Two ball joints must be fixed to one face of a moving platform as a pair, joined before they reach it. Six such pieces are made a year.

Origin: the middle of the piece's seat on the platform's face.
- The ball centres lie 68 mm either side and 76 mm out from the face.
- Each ball has a stud pointing at the platform: a shoulder 22 mm from the ball's centre, then an 8 mm pilot 2 mm long, then M6 thread, ending 38 mm from the centre.
- The smallest seat on the platform is 40 × 100 mm, its length along the line of the balls.
- The pair is slid straight onto the face and must find its place by itself.
- A collision pushes one ball sideways with 212 N.
- Mass counts, as the drives carry it.

The studs' shoulders stand 76 − 22 = 54 mm from the platform, so the piece is a flat bar, 36 mm wide and 12 thick, with two 26 mm bosses rising to that height. Both pilots are bored in one set-up, which fixes the 136 mm between the balls. It is milled from 6061-T6.

Each boss is bored 17 mm from below, to within 8 mm of its top. That saves mass and admits the M6 nut with its spanner socket. At the boss's root, 64 mm from the ball, the load gives 212 × 64 = 13.6 N m. The tube has 1,410 mm³ of section, so that is 10 MPa.

Four M4 screws at 60 × 24 mm fall inside the smallest seat. Two pressed 4 mm dowels, 30 mm apart, stand out of the underside and lead the pair home.

The model, in build123d:

```python
"""Joint bar."""

from build123d import *

UP, DOWN = Vector(0, 0, 1), Vector(0, 0, -1)
ON_TOP = (Align.CENTER, Align.CENTER, Align.MIN)
BELOW = (Align.CENTER, Align.CENTER, Align.MAX)
SIDES = (-1, 1)
CLEARANCE = {3: 3.4, 4: 4.5, 5: 5.5, 6: 6.6, 8: 9}
DOWEL_FIT = 0.02  # reamed under size to hold a dowel, over size to slip onto it
LEAD_IN = 0.4
SMALL_DOWEL, SMALL_DOWEL_L = 4, 16
STUD_L = 22
STUD_PILOT = 8
STUD_THREAD = 6
PILOT = 2
BALL_SPACING = 136
STANDOFF = 76
JOINT_BAR_W, JOINT_BAR_T, BOSS_D, STUD_GRIP, BOSS_BORE = 36, 12, 26, 8, 17
BOSS_H = STANDOFF - STUD_L
JOINT_BAR_SCREWS = [(a * 30, b * 12, 0) for a in SIDES for b in SIDES]
JOINT_BAR_DOWELS = [(s * 15, 0, 0) for s in SIDES]


def moved(points, by):
    return [Vector(p) + by for p in points]


def facing(points, way):
    """A place at each point, its z pointing that way."""
    return [Plane(Vector(p), z_dir=way).location for p in points]


def bore(points, face, d, depth, lead=0):
    """Round holes into a face that looks that way, with a lead-in chamfer."""
    with Locations(*facing(points, face)):
        Cylinder(d / 2, depth, align=BELOW, mode=Mode.SUBTRACT)
        if lead:
            Cone(d / 2, d / 2 + lead, lead, align=BELOW, mode=Mode.SUBTRACT)


def dowelled(points, face, d, depth, tight, through=False):
    """Reamed holes; blind ones are drilled deeper for the reamer's lead."""
    bore(points, face, d - DOWEL_FIT if tight else d + DOWEL_FIT, depth, LEAD_IN)
    if not through:
        bore(points, face, d - (0.2 if tight else 0.1), depth + 2)


with BuildPart() as bar:
    with BuildSketch():
        SlotCenterToCenter(BALL_SPACING, JOINT_BAR_W)
    extrude(amount=JOINT_BAR_T)
    bosses = [(s * BALL_SPACING / 2, 0, 0) for s in SIDES]
    with Locations(*bosses):
        Cylinder(BOSS_D / 2, BOSS_H, align=ON_TOP)
    bore(moved(bosses, UP * BOSS_H), UP, STUD_PILOT, PILOT + 0.5, LEAD_IN)
    bore(bosses, DOWN, CLEARANCE[STUD_THREAD], BOSS_H)
    bore(bosses, DOWN, BOSS_BORE, BOSS_H - STUD_GRIP)  # takes the stud's nut and a socket
    bore(JOINT_BAR_SCREWS, DOWN, CLEARANCE[4], JOINT_BAR_T)
    dowelled(JOINT_BAR_DOWELS, DOWN, SMALL_DOWEL, SMALL_DOWEL_L / 2, tight=True)

result = bar.part
```
